Inside a robot joint, this cover separates the greased gear from the motor and holds the motor shaft's fixed bearing. Measure depths from the housing's seat, towards the gear.

The cover sits in the housing's 142 mm bore, clamped between that seat and the gear's flange, which lies 5 mm deep. Twelve M5 screws pass through on a 131 mm circle, the first at 15°. The bearing, 40 × 52 × 7 mm, lies from 7.5 to 14.5 mm deep and must be held both ways against 210 N of thrust; a bore snap ring 1.5 mm thick with a 53.2 mm groove is in stock. A shaft seal, 40 × 47 × 4 mm, lies from 1.5 to 5.5 mm deep. The gear's thin cup, 79 mm inside, surrounds everything beyond the flange. The screwed faces get a film of sealant, which keeps the grease in.

The shaft must run true to the gear, so centring matters most.

Centring leads to a turned piece: the outside and the bearing seat can be cut in one clamping, which a casting would need anyway. 6061-T6 is ample for 210 N.

The disc is 5 mm thick and 141.99 mm across, held to h6, so it has almost no play in the housing. A hub 59 mm across reaches 17.5 mm deep, well clear of the gear's cup. Its 52 mm bore takes the bearing against a ledge at 7.5 mm. On the other side the snap ring sits in a groove 1.6 mm wide, 0.1 mm more than the ring, so that it springs in fully. The hub's 3.5 mm wall leaves 2.9 mm behind the groove.

The seal is pressed into a 47 mm bore from the same side, before the bearing. A 1.5 mm web with a 42 mm hole stops it and clears the shaft by 1 mm all round. Twelve 5.5 mm holes pass the gear's screws.

The model, in FreeCAD:

```python
"""Large gear cover. Holds the motor shaft's fixed bearing between a ledge and a snap ring, against the wave generator's thrust of up to 210 N either way.
The housing's seat lies at z = -33, and depths from it run down, towards -z."""

import math
import FreeCAD as App
import Part
from FreeCAD import Vector

COVER_PLAY = 0.01
LEAD = 0.5
EDGE = 0.3
CLEARANCE = {2: 2.4, 2.5: 2.9, 3: 3.4, 4: 4.5, 5: 5.5}
RING_SCREWS = 12  # in every screw ring
RUN_GAP = 0.5
BEARING_W = 7
BEARING_RISE = 12
SEAL_W = 4
SEAL_RISE = 7
COVER_HUB = 17.5
COVER_LEDGE = 7.5
GROOVE_PLAY = 0.1

# The large joint. Its origin is where the axes cross; z runs to the lid, x out of the side port.
d = 151  # barrel
end = 81  # origin to the barrel's output end, and to the end of the port
m = 5  # thread of the screw rings
screw_start = 15
gear_d = 142
gear_pcd = 131
stack = (14, 28, 4, 5, 8)  # thicknesses: circular spline, crossed roller bearing, hat, gear cover, bulkhead at the screws
pilot = 3.5  # depth of the circular spline's seat beyond the barrel's end
journal = 40
cover_ring = (1.5, 53.2, 2.3)  # snap ring at the fixed bearing: thickness, groove, width

z_web = -end - pilot
z_gear = z_web + stack[0] + RUN_GAP
z_hat = z_gear + stack[1]
z_cover = z_hat + stack[2]
z_seat = z_cover + stack[3]
z_bearing = z_seat - COVER_LEDGE - BEARING_W
z_seal = z_seat - 1.5 - SEAL_W


def half_section(points):
    """The face of a round piece, from corners (radius, height) or (radius, height, chamfer)."""
    corners = [Vector(p[0], 0, p[1]) for p in points]
    outline = []
    for i, p in enumerate(points):
        corner = corners[i]
        if len(p) == 3:
            before = (corners[i - 1] - corner).normalize()
            after = (corners[(i + 1) % len(corners)] - corner).normalize()
            outline += [corner + before * p[2], corner + after * p[2]]
        else:
            outline.append(corner)
    return Part.Face(Part.makePolygon(outline + outline[:1]))


def ring_section(inner_d, outer_d, z0, z1):
    return half_section([(inner_d / 2, z0), (outer_d / 2, z0), (outer_d / 2, z1), (inner_d / 2, z1)])


def gear_cover_profile():
    pocket, r, low = (journal + BEARING_RISE) / 2, (gear_d - COVER_PLAY) / 2, z_seat - COVER_HUB
    seal, ledge = (journal + SEAL_RISE) / 2, z_bearing + BEARING_W
    return [(pocket, low, LEAD), (pocket + 3.5, low, LEAD), (pocket + 3.5, z_cover), (r, z_cover, EDGE), (r, z_seat, LEAD), (journal / 2 + 1, z_seat),
            (journal / 2 + 1, z_seal + SEAL_W), (seal, z_seal + SEAL_W), (seal, ledge, EDGE), (pocket, ledge)]


def cover_groove():
    """Diameter, lower and upper flank."""
    return cover_ring[1], z_bearing - cover_ring[0], z_bearing + GROOVE_PLAY


origin, axis = Vector(0, 0, 0), Vector(0, 0, 1)

cover = half_section(gear_cover_profile()).revolve(origin, axis, 360)
groove = ring_section(journal, *cover_groove()).revolve(origin, axis, 360)

holes = []
for i in range(RING_SCREWS):
    angle = math.radians(screw_start + i * 360 / RING_SCREWS)
    base = Vector(gear_pcd / 2 * math.cos(angle), gear_pcd / 2 * math.sin(angle), -d / 2)
    holes.append(Part.makeCylinder(CLEARANCE[m] / 2, d, base))

result = cover.cut(groove).cut(holes)
Part.show(result)
```
